The tug's handle tilts between two identical cheeks on the steering column. Design the cheek. Sizes in mm from the pivot, (forward, up).

- Column: seat 42 below, in a slot 54 long and 3 deep; M6 screws from below at ±17, 14.5 to each side of the column's centre, reaching 13 into the cheek.
- Pivot bush: 18 diameter, with a 1 mm flange outside. Gas-spring pin: 8 diameter at (15, −16.1).
- Sideways room: 5 to 25 from the column's centre.
- Handle stops: 7° and 71° forward of vertical. At 7°, its 3 mm rear plate ends at (−35.7, 4.4), the end face sloping 15° down toward the front. Its front wall ends 32 along the handle, 27 to 30 ahead of the handle's axis.
- A switch roller on the handle's axis starts 24 from the pivot, clicks after 2.0 and bottoms after 2.8. Press it from 25° to 53°; free it at both stops.

An operator may lean 300 N on the handle, 360 from the pivot. We need 120 a year, for outdoor use.

Bearing, cam and both stops belong to the same pivot, so I put them on one piece. It is milled from C45 flat bar. Outline and both reamed holes are cut in one set-up, which keeps the cam true to the pivot. Bare C45 rusts outdoors, so the finished cheek is blackened and oiled, and oiled again at each service.

The round top is the cam. Its low part has a radius of 23.5 mm, 0.5 mm clear of the roller. The raised part is 26.4 mm and presses the switch by 2.4 mm, midway between click and end stop. It runs from 21° to 57°, with 12° ramps.

A ledge behind catches the rear plate, and a nose in front catches the front wall. Leaning gives 108 N m, or about 1.9 kN on each front nose. Over 3 × 18 mm that is 35 MPa.

The thickness is 18 mm: 20 mm of room, less the bush's flange and 0.5 mm of clearance on each side. The foot fills the column's slot and is tapped 14.5 mm deep.

CAD program (build123d, mm):

```python
"""Clevis cheek."""

import math
from build123d import *

LEAD_IN = 0.5
COLLAR = (645, [(56, 677), (64, 695)])
CHEEK_Z = 692
CHEEK_FOOT = 54
PIVOT_Z = 734
LEAN = 7
TILT = 64  # degrees from the rear stop to the front one
ARM_L = 222
ARM_FRONT = 30
ARM_BACK = -36
ARM_NECK = -4
WEB_Z = 32  # the front wall starts here and leaves the clevis free
CHEEK_T = 18
CHEEK_SCREW = 17
CAM_R, LOBE_R = 23.5, 26.4
CAM_DWELL, CAM_RAMP = 2, 12  # degrees from each end of the tilt
CRANK_R, CRANK_ANGLE = 22, 137
CHEEK_THREAD = 14.5
PITCH = {2: 0.4, 3: 0.5, 4: 0.7, 5: 0.8, 6: 1, 8: 1.25, 10: 1.5, 12: 1.75, 16: 2}
Y = Vector(0, 1, 0)
Z = Vector(0, 0, 1)
SIDES = (-1, 1)


def sin(degrees):
    return math.sin(math.radians(degrees))


def cos(degrees):
    return math.cos(math.radians(degrees))


def polar(radius, degrees, x=0, y=0):
    return (x + radius * cos(degrees), y + radius * sin(degrees))


def at(origin, z=Z, x=None):
    return Location(Plane(origin, x_dir=x, z_dir=z))


def drilled(d, depth, thread=None):
    """A blind hole down from z = 0 with the drill's point; with thread, tapped that deep."""
    core = (d - PITCH[d]) / 2 if thread else d / 2
    mouth = [(d / 2, 0), (d / 2, -thread), (core, -thread)] if thread else [(core, 0)]
    with BuildPart() as hole:
        with BuildSketch(Plane.XZ):
            Polygon((0, 0), *mouth, (core, -depth), (0, -depth - core * 0.6), align=None)
        revolve(axis=Axis.Z)
    return hole.part


def tapped(d, thread):
    return drilled(d, thread + 3 * PITCH[d], thread)


CRANK = (CRANK_R * sin(CRANK_ANGLE), CRANK_R * cos(CRANK_ANGLE))
BACK_SLOPE = math.degrees(math.atan2(ARM_NECK - ARM_BACK, ARM_L))


def cheek_outline():
    """Its round top is the cam that the tiller switches read, raised where driving is allowed; a ledge behind and a nose in front stop the arm."""
    base, ankle, half = CHEEK_Z - PIVOT_Z, COLLAR[1][-1][1] + 2 - PIVOT_Z, CHEEK_FOOT / 2
    heel = Vector(ARM_BACK, 0).rotate(Axis.Z, -LEAN)
    reach = -ARM_BACK * cos(BACK_SLOPE) - math.sqrt(CAM_R**2 - (ARM_BACK * sin(BACK_SLOPE)) ** 2)
    ledge = [heel + Vector(polar(run, -LEAN - BACK_SLOPE)) for run in (reach, -3)]
    nose = [Vector(x, WEB_Z).rotate(Axis.Z, -LEAN - TILT) for x in (ARM_FRONT + 4, ARM_FRONT - 9)]
    back, front = -ledge[0].get_angle(Y), 116
    rise, fall = LEAN + CAM_DWELL, LEAN + TILT - CAM_DWELL

    def cam(radius, from_upright):
        return polar(radius, 90 - from_upright)

    with BuildSketch() as outline:
        with BuildLine():
            Polyline(*ledge, (ledge[1].X, -12), (-half, ankle), (-half, base), (half, base), (half, ankle), *nose, cam(CAM_R, front))
            for radius, first, last in ((CAM_R, back, rise), (LOBE_R, rise + CAM_RAMP, fall - CAM_RAMP), (CAM_R, fall, front)):
                CenterArc((0, 0), radius, 90 - last, last - first)
            Line(cam(CAM_R, rise), cam(LOBE_R, rise + CAM_RAMP))
            Line(cam(LOBE_R, fall - CAM_RAMP), cam(CAM_R, fall))
        make_face()
        hollows = [Vector(cam(CAM_R, a)) for a in (back, rise, fall, front)]
        fillet([v for v in outline.vertices() if any((Vector(v) - h).length < 0.01 for h in hollows)], 4.5)
        fillet([v for v in outline.vertices() if abs(v.Y - ankle) < 0.01], 4.5)
        chamfer(outline.vertices().group_by(Axis.Y)[0], LEAD_IN)
    return outline.sketch


CHEEK_REAMED = [(18, (0, 0)), (8, CRANK)]  # flanged bush 16 x 18, ISO 2338 pin 8
CHEEK_SCREWS = [at((k * CHEEK_SCREW, CHEEK_Z - PIVOT_Z, CHEEK_T / 2), -Y) for k in SIDES]

with BuildPart() as cheek:
    extrude(cheek_outline(), amount=CHEEK_T, dir=Z)
    for d, spot in CHEEK_REAMED:
        with Locations((*spot, CHEEK_T)):
            Hole(d / 2)
    with Locations(*CHEEK_SCREWS):
        add(tapped(6, CHEEK_THREAD), mode=Mode.SUBTRACT)

result = cheek.part
```
